In a small oiled air motor, sliding blades divide the space between a 37.2 mm rotor and a 43 mm liner whose axis is 2.8 mm off the rotor's; one such blade is to be designed, 240 a year. The rotor's slots are 4.1 mm wide, with their floor 5.1 mm from the rotor's axis, the end plates stand 78 mm apart, and two springs 2.8 mm across push between the feet of opposite blades. The motor runs at up to 5,400 rpm with up to 10 bar across a blade, in damp air.

At the narrow side the liner comes to 18.7 mm from the rotor's axis, and the slot's floor lies at 5.1 mm. A height of 13.3 mm lets the vane sink to 18.4 mm without jamming. At the wide side it stands out 5.6 mm, and 7.7 mm remain in the slot to guide it.

Ten bar on the exposed strip is 5.6 x 77.8 = 436 N. It bends the 4 mm thick root with 436 x 2.8 / 207 = 6 MPa, so strength is no reason for metal. Mass is a reason against it: a 6 g laminate vane presses on the liner with about 32 N at top speed, and a steel one would press with more than five times that.

Phenolic laminate also slides well on oil. The vane is a plain block, 77.8 mm long, 0.2 mm short of the plates' distance. It is routed from sheet taped to the table, and the springs bear on its flat foot. Sheet sold as 4 mm can be 0.3 mm over or under, and the slot leaves only 0.1 mm, so 5 mm sheet is first ground down to between 3.95 and 4.00 mm.

CAD program (CadQuery, mm):

```python
"""Vane. X = 0 is its foot, and X points away from the rotor's axis; Z runs along that axis, with the end plates' faces at 51 and 129."""

import cadquery as cq

STACK = (35, 51, 129, 136)
VANE_T = 4
VANE_H = 13.3

ROTOR_Z = (STACK[1] + 0.06, STACK[2] - 0.06)

result = (
    cq.Workplane("XY", origin=(0, 0, ROTOR_Z[0] + 0.04))
    .box(VANE_H, VANE_T, ROTOR_Z[1] - ROTOR_Z[0] - 2 * 0.04, centered=(False, True, False))
)
```
